- Sits inside a robot wrist's bend joint and supports the ends of two shafts on one axis: a hollow input shaft at up to 3,600 rpm, and a thin shaft that runs through it.
- Datum: the output face of a flat strain wave reducer, 90 mm across; positive is into the reducer.
- Bearings: 8 x 19 x 6 mm at 1 to 7, fitted from outside; 20 x 27 x 4 mm at 8.5 to 12.5, fitted from inside.
- The reducer's inside is 50 mm across; its wave generator begins at 12.5.
- The wrist head, with a 90 mm bore, clamps the part to the reducer by eight M3 screws on an 84 mm circle, at 30° steps from -15° to 195°. The joint passes 34 N·m.
- Grease must pass from a 48 mm gear room in the head into the reducer.
- 400 a year.

Both bearings belong to shafts on one line, so I put both seats in one turned part and let the head's 90 mm bore centre it.

A 3 mm plate is clamped between head and reducer. From it a 36 mm hub reaches 12 mm into the reducer and stops 0.5 mm short of the wave generator. The bearings go in from opposite sides. Between their seats stands a 16 mm lip, 0.8 mm thick, which backs the small bearing, and a 24 mm relief keeps the larger one's inner ring free.

The joint's torque passes through this plate by friction: 8 × 3.5 kN × 0.12 × 0.042 m ≈ 140 N·m, against 34. Steel keeps the thin plate from creeping under the screws.

The plate would all but shut the grease out of the reducer, so six 5 mm ports lie at 21 mm radius, just outside the hub and inside the 48 mm room. C45 needs no hardening here, as the bearings bring their own races.

The model, in FreeCAD:

```python
"""Bearing carrier. z runs into the reducer, whose output face, the brief's datum, lies at z = -19; z = 0 is the reducer's far end."""

import math
import FreeCAD as App
import Part
from FreeCAD import Vector

SLIDE = 0.02  # play of a ball bearing's outer ring in its seat, and of the plate in the head's bore
CLEARANCE = {3: 3.4, 4: 4.5, 5: 5.5, 6: 6.6, 8: 9, 10: 11, 12: 13.5, 16: 18}


def spot(radius, angle, centre=(0, 0)):
    return centre[0] + radius * math.cos(math.radians(angle)), centre[1] + radius * math.sin(math.radians(angle))


def polar(radius, count, start=0, centre=(0, 0)):
    return [spot(radius, start + k * 360 / count, centre) for k in range(count)]


def contour(start, steps, way, edge):
    """The points (radius, z) of the outside (way 1) or the bore (way -1), with the proud corners chamfered."""
    points, begin = [], start
    for k, (d, end) in enumerate(steps):
        r = d / 2
        first = k == 0 or way * (d - steps[k - 1][0]) > 2 * edge
        last = k == len(steps) - 1 or way * (d - steps[k + 1][0]) > 2 * edge
        points += [(r - way * edge, begin), (r, begin + edge)] if first else [(r, begin)]
        points += [(r, end - edge), (r - way * edge, end)] if last else [(r, end)]
        begin = end
    return points


def holes(points, d, start, depth):
    """Through holes along z, which run 1 mm past both sides."""
    return [Part.makeCylinder(d / 2, depth + 2, Vector(x, y, start - 1)) for x, y in points]


J5_END_BEARING = (20, 27, 4)
BEVEL_PINION_BEARING = (8, 19, 6)
GREASE_HOLE = 5
WAVE_OUTPUT = 90
WAVE_LENGTH = 19
WAVE_GENERATOR_WIDTH = 6.5
WAVE_OUTPUT_BOLTS = (42, 12, 15)
J5_INPUT_START = -WAVE_GENERATOR_WIDTH - J5_END_BEARING[2]
CARRIER_PLATE, FRONT_BEARING_SEAT = 3, J5_INPUT_START - 1.5
J5_GREASE_PORTS = polar(21, 6)  # through the carrier's plate, between the bevel gears' room and the inside of the flexspline
FRONT_BEARING_FACE, CARRIER_END = FRONT_BEARING_SEAT - BEVEL_PINION_BEARING[2], -WAVE_GENERATOR_WIDTH - 0.5
CARRIER_START = -WAVE_LENGTH - CARRIER_PLATE
HEAD_SCREWS = [p for p in polar(*WAVE_OUTPUT_BOLTS) if p[1] > -20]

# the steps (diameter, end) of the outside and of the bore
outside = [(WAVE_OUTPUT - SLIDE, -WAVE_LENGTH), (36, CARRIER_END)]
inside = [
    (22, FRONT_BEARING_FACE),
    (BEVEL_PINION_BEARING[1] + SLIDE, FRONT_BEARING_SEAT),
    (16, J5_INPUT_START - 0.7),
    (24, J5_INPUT_START),
    (J5_END_BEARING[1] + SLIDE, CARRIER_END),
]

profile = contour(CARRIER_START, outside, 1, 0.2) + contour(CARRIER_START, inside, -1, 0.2)[::-1]
section = Part.Face(Part.makePolygon([Vector(r, 0, z) for r, z in profile + profile[:1]]))
carrier = section.revolve(Vector(0, 0, 0), Vector(0, 0, 1), 360)

screw_holes = holes(HEAD_SCREWS, CLEARANCE[3], CARRIER_START, CARRIER_PLATE)
grease_ports = holes(J5_GREASE_PORTS, GREASE_HOLE, CARRIER_START, CARRIER_PLATE)
carrier = carrier.cut(Part.makeCompound(screw_holes + grease_ports))

result = carrier
Part.show(result)
```
